A motor controller's board sheds its heat downward, into an aluminium plate. Fill the gap between them, which four metal collars hold at 0.4 mm. The collars are Ø7 and stand at (±36.8, ±30.9), measured from the joint's axis.

Board and plate are both Ø118. The plate has no metal in these places:
- inside Ø69;
- where x > 0 and y lies within ±25;
- in a slot 14 mm wide, which runs from the axis to a round end about (0, 41);
- in a window from x = −40.5 inward, between y = −20.5 and −3.5.

Turning discs, a solenoid and solder legs occupy those openings, so nothing may hang into them. The board's underside is live. Its screws must clamp it straight onto the collars, and the board must come off for repair. 4,000 a year.

The filler has to insulate, conduct heat and let go again, which rules out grease and glue. I use a soft silicone sheet, 0.5 mm thick. In the 0.4 mm gap it is squeezed by a fifth, enough to follow both faces without bowing the board.

It only helps where there is metal below, so its outline follows the plate: a horseshoe, open toward +x, with the slot and the window left out. It stays one piece, because 11 mm of sheet remains outside the slot's end.

The four holes are 7.5 mm. They clear the collars by 0.25 mm all round, so no rubber gets under a clamped face, where it would creep and loosen the screw. A flat shape like this is die cut from sheet in one stroke.

The part in build123d (millimetres):

```python
"""Large thermal pad."""

from math import cos, radians, sin, tan
from types import SimpleNamespace
from build123d import *

JOINT_SIZES = dict(  # large, medium, small
    name=("Large", "Medium", "Small"),
    d=(151, 117, 90),
    port_z=(89.3, 65.2, 61.5),
    port_x=(86.7, 70.5, 54.2),
    blend=(9, 9, 7),
    rim_z=(142, 104, 91),  # the slanted rim, on the axis
    cap_z=(178, 129.5, 115),
    cap_tilt=(4, 5, 2.5),
    cap_round=(11, 9, 7),
    cap_wall=(2.5, 2.5, 2),
    cap_circle=(130, 98, 74),
    standoffs=({30: 12, 90: 30, 150: 50}, {45: 10, 135: 30}, {60: 12, 180: 30}),  # angle to each side of the port: length
    rim_t=(4, 3, 2.5),  # the output flange's bright edge
    gap=(7, 5.5, 4.5),  # spanner gap, under the black ring
    wall=(4, 3.7, 3.2),
    port_bore=(118, 92, 70),
    port_t=(12, 9, 7),
    bolt=(6, 4, 3),  # flange screws
    bolt_length=(16, 12, 10),
    bolt_circle=(133, 103, 78),
    bolt_spread=((30, 60, 90, 120, 150), (30, 60, 90, 120, 150), (30, 70, 110, 150)),
    keyhole=(12.2, 8.6, 6.8),
    twist=(10, 9, 10),  # from the keyhole's eye to its end
    pilot_h=(6.5, 5, 4),
    dog=((4, 3), (2.5, 2), (2, 1.5)),  # the alignment screw's point, ISO 4028: diameter, length
    web=(7, 7, 6.5),  # of the output flange
    collar=(118, 92, 66),  # the seal's track
    seal_w=(5, 4, 3),
    nose_seal=((35, 42), (25, 32), (22, 28)),  # on the motor shaft's nose: bore, outside
    gear=(32, 25, 17),  # strain wave size: the pitch circle in tenths of an inch
    gear_d=(142, 110, 80),
    gear_l=(42, 34, 26.5),
    gear_circle=(132, 102, 74),
    gear_screw=(5, 4, 3),
    gear_screw_length=(45, 35, 30),
    ring_d=(110, 85, 60),  # rigid ring gear
    ring_w=(14, 10, 6.5),
    ring_circle=(100, 77, 54),
    ring_screws=(12, 12, 8),
    ring_screw_length=(30, 25, 20),
    race=(116, 89.5, 64),  # pitch circle of the crossed rollers
    roller=(6.5, 5, 3.5),
    brim=(3.6, 3.3, 3),
    cam_l=(20, 15, 11),  # hub of the wave generator
    adapter_t=(5, 4, 4),
    shelf_t=(10, 9, 8),  # takes the gear screws
    motor_d=(100, 85, 60),
    stack=(33, 18, 10),
    winding=(6, 6, 4.5),
    stator_bore=(75, 63, 43),
    rotor_bore=(50, 40, 30),
    lead_hole=(10, 8, 8),
    journal=(40, 30, 25),
    groove=(37.5, 28.6, 23.9),  # DIN 471
    clip_t=(1.75, 1.5, 1.2),  # DIN 471
    clutch=(290, 175, 70),  # newtons on two dry facings of friction 0.3: the brake slips at 385, 180 and 60 N m on the joint, before the gear's losses
    preload=(280, 180, 100),  # newtons, more than the wave generator's thrust at peak torque
    shaft_bore=(30, 21, 19),
    axle_d=(26, 18, 16),
    axle_bore=(21, 14, 12.5),
    axle_bearing=((25, 32), (17, 23), (15, 21)),  # 6705, 6703 and 6702
    magnet_d=(56, 34, 29),  # the output's nonius ring, of 64, 32 and 32 pole pairs
    magnet_track=(24.3, 13.5, 11.2),  # radius midway between its two tracks
    disc_d=(67, 45, 40),  # the motor's code disc
    catch_r=(41, 31, 27),
    spokes=(4, 3, 4),  # of the brake star
    anchor_back=(53, 43, 43),  # how far out the brake's anchor reaches; the small one joins the wall
    post_circle=(96, 76, 67),
    board_d=(118, 102, 77),
    notch=((48, 50), (40, 40), (29, 33)),  # the wires' way past the board: from x, width
    tab_x=(57, 46.5, 34.5),  # where the port's wires are tied to the board's tab
    board_tie=((-30.5, 21, 72), (-22, 21, 50), (-18, 16.5, 68)),  # the mount to which the axle's wires are tied: x, y, and its way
    window=((15, 17), (15, 17), (10, 12)),  # in the cooling plate, for a socket's legs
    sockets=(  # on the board: x, y, and the way that each faces
        {"port power": (32, 16, 0), "motor": (34, -12, 0), "axle power": (-33, -12, 90), "port bus": (24, 27, 0), "axle bus": (-46, -12, 90), "brake": (-20, 46, 0)},
        {"port power": (23, 12, 0), "motor": (23, -12, 0), "axle power": (-28, -11, 90), "port bus": (16, 25, 0), "axle bus": (-40, -10, 90), "brake": (-17, 39, 0)},
        {"port power": (17, 10.5, 0), "motor": (18, -10.5, 0), "axle power": (-21, -11, 90), "port bus": (13.5, 21, 0), "axle bus": (-30.5, -11, 90), "brake": (-15, 29.5, 0)},
    ),
)
CAP_CROWN = 6  # the crown's radius, in housing diameters
WELL_DEPTH = 4.5
WELL_FLOOR = 2.5
BAND_T, SLIDE_T = 1.2, 0.8  # the black flat ring, and the slide ring under it
BOSS_D = 9
POST_ANGLE = 40
GEAR_SCREWS = 12
BEARING_W, BEARING_RING = 7, 6  # thin section bearings: width, radial height
NOSE_SEAL_W = 4
SHOULDER = 1.5
OVERHANG = 2
SPRING_H = 1
CLUTCH_H = 2
FACING_T = 0.5
CLUTCH_WASHER_T = 1
SPACER_H, STAR_T = 5, 2
CATCH_CLEAR = 0.8
SOLENOID_D = 13
SOLENOID_NOSE = 7
COOLER_T = 3
PAD_T = 0.5
SEAT_COLLAR = 7
SEAT_COLLAR_T = 0.4
SEAT_LUG = 11.5
READER_H = 0.9
MAGNET_GAP = 0.4
LEAD_IN = 0.5


def polar(r, angle):
    return r * cos(radians(angle)), r * sin(radians(angle))


def circle_of(d, count, start=0):
    return [polar(d / 2, start + k * 360 / count) for k in range(count)]


def crown_z(s, x, y):
    return s.cap_z + x * tan(radians(s.cap_tilt)) - (x**2 + y**2) / (2 * CAP_CROWN * s.d)


def joint_size(column, shorter=0):
    """One column of JOINT_SIZES, and the stack that follows from it."""
    s = SimpleNamespace(**{key: row[column] for key, row in JOINT_SIZES.items()}, passive=bool(shorter))
    s.port_z, s.rim_z, s.cap_z = s.port_z - shorter, s.rim_z - shorter, s.cap_z - shorter
    s.mouth = 0 if s.passive else s.rim_t + s.gap
    s.band_d = s.d - 2 * BAND_T
    s.slide_d = s.band_d - 2 * SLIDE_T
    s.pitch_d = s.gear * 2.54
    s.race_z = s.web + s.ring_w + 1
    s.gear_top = s.web + s.gear_l
    s.seat = s.gear_top + s.adapter_t
    s.shelf = s.seat + s.shelf_t
    s.bearing_d = s.journal + 2 * BEARING_RING
    s.front_z = s.gear_top + SHOULDER
    s.rotor_z = s.front_z + BEARING_W + SHOULDER
    s.stack_z = s.rotor_z + OVERHANG
    s.stack_top = s.stack_z + s.stack
    s.lead_x, s.lead_y, s.lead_z = s.bearing_d / 2 + 3, s.sockets["motor"][1], s.stack_top + s.winding + 2
    s.rear_z = s.stack_top + OVERHANG + 2 * SHOULDER
    s.spacer_z = s.rear_z + BEARING_W
    s.back = s.spacer_z + SPRING_H + 2.5
    s.star_z = s.spacer_z + SPACER_H
    s.clutch_d = s.journal + 7
    s.washer_z = s.star_z + STAR_T + FACING_T
    s.clip_z = s.washer_z + CLUTCH_WASHER_T + CLUTCH_H
    s.disc_z = s.clip_z + 3
    s.shaft_top = s.disc_z + 3
    s.catch_z = s.star_z + STAR_T + CATCH_CLEAR + SOLENOID_NOSE
    s.post_z = s.shaft_top + 0.6
    s.board_z = s.post_z + COOLER_T + SEAT_COLLAR_T
    s.axle_top = s.board_z - READER_H - MAGNET_GAP
    s.nose_seal_z = s.web - 1 - NOSE_SEAL_W
    s.seal_z, s.seal_d = s.mouth + 0.5, s.gear_d + 2 * LEAD_IN
    s.wire_hole = s.axle_bore + 1
    s.tab = Vector(s.tab_x, s.sockets["port power"][1])
    s.bolt_angles = [side * a for side in (1, -1) for a in s.bolt_spread]
    s.bolts = [polar(s.bolt_circle / 2, a) for a in s.bolt_angles]
    s.gear_bolts = circle_of(s.gear_circle, GEAR_SCREWS, 15)
    s.ring_bolts = circle_of(s.ring_circle, s.ring_screws, 180 / s.ring_screws)
    s.posts = [polar(s.post_circle / 2, a) for a in (POST_ANGLE, 180 - POST_ANGLE, 180 + POST_ANGLE, -POST_ANGLE)]
    s.catch = (0, s.catch_r)
    s.wells = []
    for angle, length in {side * a % 360: n for a, n in s.standoffs.items() for side in (1, -1)}.items():
        x, y = polar(s.cap_circle / 2, angle)
        floor = round(crown_z(s, x, y) - WELL_DEPTH, 1)
        s.wells.append(SimpleNamespace(angle=angle, x=x, y=y, floor=floor, length=length, boss=floor - WELL_FLOOR - length))
    return s


LARGE, MEDIUM, SMALL = map(joint_size, range(3))
CUT = Mode.SUBTRACT


def deck_outline(s, hole):
    """What board, pad and cooling plate share: a disc, notched for wires and cap bosses, with a hole at each of the four seats."""
    with BuildSketch() as deck:
        Circle(s.board_d / 2)
        with Locations((s.notch[0], 0)):
            RectangleRounded(s.d, s.notch[1], 3, align=(Align.MIN, Align.CENTER), mode=CUT)
        if s.cap_circle - BOSS_D < s.board_d + 2:
            with Locations(*[(well.x, well.y) for well in s.wells]):
                Circle(BOSS_D / 2 + 1, mode=CUT)
        with Locations(*s.posts):
            Circle(hole / 2, mode=CUT)
    return deck.sketch


def horseshoe(s, hole):
    """What cooling plate and pad share: clear of the encoders, the solenoid and the sockets' legs."""
    with BuildSketch() as plate:
        add(deck_outline(s, hole))
        Circle(s.disc_d / 2 + 1, mode=CUT)
        SlotCenterPoint((0, s.catch_r / 2), s.catch, SOLENOID_D + 1, mode=CUT)
        Rectangle(s.d, s.notch[1], align=(Align.MIN, Align.CENTER), mode=CUT)
        x, y, _ = s.sockets["axle power"]
        with Locations((x - s.window[0] / 2, y)):
            RectangleRounded(-x, s.window[1], 2, align=(Align.MIN, Align.CENTER), mode=CUT)
        with Locations(*s.posts):
            Circle(SEAT_LUG / 2)
            Circle(hole / 2, mode=CUT)
    return plate.sketch


def pad_outline(s):
    return horseshoe(s, SEAT_COLLAR + 0.5)


outline = pad_outline(LARGE)
thickness = PAD_T

with BuildPart() as piece:
    extrude(outline, thickness)

result = piece.part
```
